Please design the shaft that takes torque from a large pulley to the main belt pulley of a linear module: 9.5 N m peak, reversing, 1,200 rpm.

All positions are along the shaft from the middle of the main pulley. That pulley is 25 wide with a 15 mm bore, is pressed on, and is keyed with a 5 x 5 x 20 key. Its belt pulls sideways with up to 1,000 N. A 6001 bearing (bore 12) lies from −44 to −36, and a 6003 bearing (bore 17) from 16 to 26. Both inner rings turn with the shaft. Outside the 6003, a locking assembly for a 15 h8 shaft lies from 30.5 to 47.5 and holds the large pulley; its belt pulls with up to about 300 N at 40. The main pulley and the small bearing go on from the negative end, the large bearing from the other. 500 a year.

The bearings are centred at −40 and 21, so the main belt bends the shaft with 1,000 x 21/61 x 40 = 14 N m at the pulley. On 15 mm that is 42 MPa, plus 14 MPa of twist at peak torque. Even with the keyway's weakening, C45 has plenty in hand.

The diameters step so that each part slides freely to its own seat: 12.01 for the small bearing, a 14 neck, 15.03 for the pulley, a 20 collar, 17.01 for the large bearing and 14.98 for the locking assembly. The collar stops the pulley on one side and the large bearing on the other. Short cones lead the pulley and the large bearing onto their seats.

It is turned from both ends, the keyway is milled 3 deep, and the four seats are ground between centres so that they run true to each other. Undercuts 0.2 deep at the shoulders give the wheel room. The finish is blackened.

CAD program (build123d, mm):

```python
"""Drive shaft."""

import math
from build123d import *

MAIN_FACE = 22
MAIN_FLANGE = 1.5
SHORT_FACE = 17
SHORT_FLANGE = 1
BUSH_L = 17
WHEEL_W = MAIN_FACE + 2 * MAIN_FLANGE
SHORT_Y = 40
NEAR_Y = -40
SMALL_BORE_Y = 16
SIDE_SPIGOT = 4
BEARING_6001, BEARING_6003 = (12, 17.1, 28, 8), (17, 22.8, 35, 10)  # bore, inner ring, outside, width
END_PLAY = 0.3
FAR_SEAT_Y = SMALL_BORE_Y + BEARING_6003[3] + END_PLAY
SLIP = 0.02
PRESS = 0.01
HUB_PRESS = 0.03
SHAFT_D, NECK_D, COLLAR_D, SHAFT_CHAMFER, LEAD_IN, CENTRE_DEPTH = 15, 14, 20, 0.5, 2, 2.5
NEAR_SHOULDER, BUSH_Y = NEAR_Y + SIDE_SPIGOT, SHORT_Y - SHORT_FACE / 2 - SHORT_FLANGE
SHAFT_STEPS = [  # diameter, from, to; a cone leads from the neck and the far end up to the next seat
    (BEARING_6001[0] + PRESS, NEAR_SHOULDER - BEARING_6001[3], NEAR_SHOULDER),  # shaft seat 6001, m5
    (NECK_D, NEAR_SHOULDER, -WHEEL_W / 2 - LEAD_IN),
    (SHAFT_D + HUB_PRESS, -WHEEL_W / 2, WHEEL_W / 2),  # drive pulley, s6
    (COLLAR_D, WHEEL_W / 2, SMALL_BORE_Y),
    (BEARING_6003[0] + PRESS, SMALL_BORE_Y, FAR_SEAT_Y),  # shaft seat 6003, m5
    (SHAFT_D - SLIP, FAR_SEAT_Y + LEAD_IN, BUSH_Y + BUSH_L)]  # locking assembly, h8, set flush with the end
UNDERCUT_W, UNDERCUT = 1.1, 0.2
UNDERCUTS = [(SHAFT_STEPS[0][0], NEAR_SHOULDER - UNDERCUT_W), (SHAFT_STEPS[2][0], WHEEL_W / 2 - UNDERCUT_W), (SHAFT_STEPS[4][0], SMALL_BORE_Y)]  # seat, from
KEY_W = 5
KEY_L = 20
KEY_IN_SHAFT = 3
Y = Vector(0, 1, 0)
DOWN = (Align.CENTER, Align.CENTER, Align.MAX)


def facing(way, points):
    return [Plane(p, z_dir=way).location for p in points]


def centre_hole(way, point):
    with Locations(*facing(way, [point])):
        Cone(0, CENTRE_DEPTH * math.tan(math.radians(30)), CENTRE_DEPTH, align=DOWN, mode=Mode.SUBTRACT)


def plate(u0, u1, v0, v1, corner=0):
    """A rectangle with chamfered corners."""
    with BuildSketch() as outline:
        with Locations(((u0 + u1) / 2, (v0 + v1) / 2)):
            Rectangle(u1 - u0, v1 - v0)
        if corner:
            chamfer(outline.vertices(), corner)
    return outline.sketch


def keyway():
    with BuildSketch() as slot:
        SlotOverall(KEY_L, KEY_W, rotation=90)
    return slot.sketch


near, far = SHAFT_STEPS[0][1], SHAFT_STEPS[-1][2]
with BuildPart() as shaft:
    with BuildSketch():
        Polygon((0, near), *[(d / 2, y) for d, *ends in SHAFT_STEPS for y in ends], (0, far), align=None)
        for d, y in UNDERCUTS:
            add(plate(d / 2 - UNDERCUT, d, y, y + UNDERCUT_W), mode=Mode.SUBTRACT)
    revolve(axis=Axis.Y)
    rims = shaft.edges().filter_by(GeomType.CIRCLE).group_by(Axis.Y)
    chamfer(rims[0] + rims[-1], SHAFT_CHAMFER)
    centre_hole(-Y, (0, near, 0))
    centre_hole(Y, (0, far, 0))
    with BuildSketch(Plane.XY.offset(SHAFT_D / 2 - KEY_IN_SHAFT)):
        add(keyway())
    extrude(amount=KEY_W, mode=Mode.SUBTRACT)

result = shaft.part
```
